Twenty a year are needed of the nut that a router's feed screw drives. It pushes 210 N either way at 300 rpm, without oil, in wood dust.

- Screw: Tr 16 x 4, root 11.5 mm, grooves 2.12 wide at the 14 mm pitch diameter. Axial play when new: 0.12 mm. The nut must not bind in damp air or 25 K warmer.
- Holder: a 30 mm bore, 36 deep, behind a flat seat. Four M4 threads, 11 deep, lie on a 39 mm circle at 45°. A ledge 20.5 from the axis overhangs the seat by 4 mm and must keep the nut from turning.
- Before it is tightened, the nut must be free to shift 0.5 mm each way.
- Its screws have heads 9.4 across and 2.2 high.
- At the end of travel it strikes a flat face with a 20 mm hole. The screw heads must not touch.

Running dry calls for oil-filled PA6, conditioned in room air before it is turned and screw-cut. Cut from dry stock, it would swell further in damp air and could bind. Four turns give 352 mm² of flank, so 210 N makes 0.6 MPa.

Nylon swells, and that sets the thread's length. An estimated 0.8 % over 16 mm takes 0.13 of play, while the growing diameter gives back 0.03, so 0.02 is left. Threading all 24 mm would bind. The first 8 mm is therefore bored out to 17. Ribs 2.00 wide in grooves of 2.12 give the play.

The body is 29 across and the screw holes are 5, so the nut has 0.5 a side everywhere. The flange is 50 across and 7 thick, with flats 40 apart; one lies 0.5 under the ledge and stops it turning.

A nose 26 across stands 3 proud, 0.8 above the screw heads, and strikes first. Wide heads suit nylon: at 0.5 N m each presses with about 625 N, or 13 MPa under its collar.

The model, in build123d:

```python
"""Nylon nut."""

import math
from build123d import *

LEAD_IN = 0.5  # chamfer of the relief's mouth, the nose and the flange
THREAD_D = 16  # outside diameter of the screw
LEAD = 4
THREAD_ANGLE = 30
CREST_GAP = 0.25
THREAD_CHAMFER = 1
PITCH_D = THREAD_D - LEAD / 2
NUT_BORE = THREAD_D - LEAD
NUT_ROOT_D = THREAD_D + 2 * CREST_GAP
NUT_D, NUT_BODY = 30, 14
NUT_FLOAT = 0.5  # a side, in the holder's bore, under its ledge and round the screws: on the router the nut finds the screw's line before it is tightened
NUT_THREAD = 4 * LEAD  # bears 0.6 MPa; damp air and 25 K swell nylon by 0.8 %, which on so short a thread takes 0.1 of the backlash
NUT_RELIEF_D = 17
FLANGE_D, FLANGE_THICK, FLANGE_FLATS = 50, 7, 40
NOSE_D, NOSE_LENGTH = 26, 3  # stands proud of the screw heads, as the far stop
NUT_LENGTH = NUT_BODY + FLANGE_THICK + NOSE_LENGTH
NUT_RELIEF = NUT_LENGTH - NUT_THREAD
NUT_PCD = 39
NUT_SCREW = 4
NUT_SCREW_HOLE = NUT_SCREW + 2 * NUT_FLOAT
UPRIGHT = (Align.CENTER, Align.CENTER, Align.MIN)


def rectangle_holes(across, along):
    return [(i * across / 2, j * along / 2) for i, j in ((1, 1), (-1, 1), (-1, -1), (1, -1))]


def circle_holes(pcd):
    """Four places on a bolt circle, at 45 degrees."""
    return rectangle_holes(pcd * math.cos(math.radians(45)), pcd * math.sin(math.radians(45)))


NUT_HOLES = circle_holes(NUT_PCD)


def rims(part, d, axis=Axis.Z):
    """The circular edges of that diameter, in order along the axis."""
    return part.edges().filter_by(GeomType.CIRCLE).filter_by(lambda e: abs(2 * e.radius - d) < 1e-4).sort_by(axis)


def thread_groove(root_d, open_d, width):
    """One turn of a trapezoidal groove that is so wide at the pitch diameter."""
    def half(d):
        outward = (d - PITCH_D) * math.copysign(1, open_d - root_d)
        return (width + outward * math.tan(math.radians(THREAD_ANGLE / 2))) / 2

    with BuildPart() as groove:
        with BuildLine() as path:
            Helix(LEAD, LEAD, PITCH_D / 2)
        with BuildSketch(Plane.XZ):
            Polygon((root_d / 2, -half(root_d)), (open_d / 2, -half(open_d)), (open_d / 2, half(open_d)), (root_d / 2, half(root_d)), align=None)
        sweep(path=path.line, is_frenet=True)
    return groove.part


body_d = NUT_D - 2 * NUT_FLOAT
groove = thread_groove(NUT_ROOT_D, NUT_BORE - 1, LEAD / 2)
with BuildPart() as nut:
    Cylinder(body_d / 2, NUT_BODY, align=UPRIGHT)
    with Locations((0, 0, NUT_BODY)):
        Cylinder(FLANGE_D / 2, FLANGE_THICK, align=UPRIGHT)
    Cylinder(NOSE_D / 2, NUT_LENGTH, align=UPRIGHT)
    Hole(NUT_BORE / 2)
    Cylinder(NUT_RELIEF_D / 2, NUT_RELIEF, align=UPRIGHT, mode=Mode.SUBTRACT)
    chamfer([rims(nut, body_d)[0], *rims(nut, NUT_BORE)], THREAD_CHAMFER)
    chamfer([rims(nut, NUT_RELIEF_D)[0], rims(nut, NOSE_D)[-1], *rims(nut, FLANGE_D)], LEAD_IN)
    Box(2 * FLANGE_D, FLANGE_FLATS, NUT_LENGTH, align=UPRIGHT, mode=Mode.INTERSECT)
    with Locations(*NUT_HOLES):
        Hole(NUT_SCREW_HOLE / 2)
    with Locations(*[(0, 0, (turn + 0.5) * LEAD) for turn in range(NUT_RELIEF // LEAD - 1, NUT_LENGTH // LEAD + 1)]):
        add(groove, mode=Mode.SUBTRACT)

result = nut.part
```
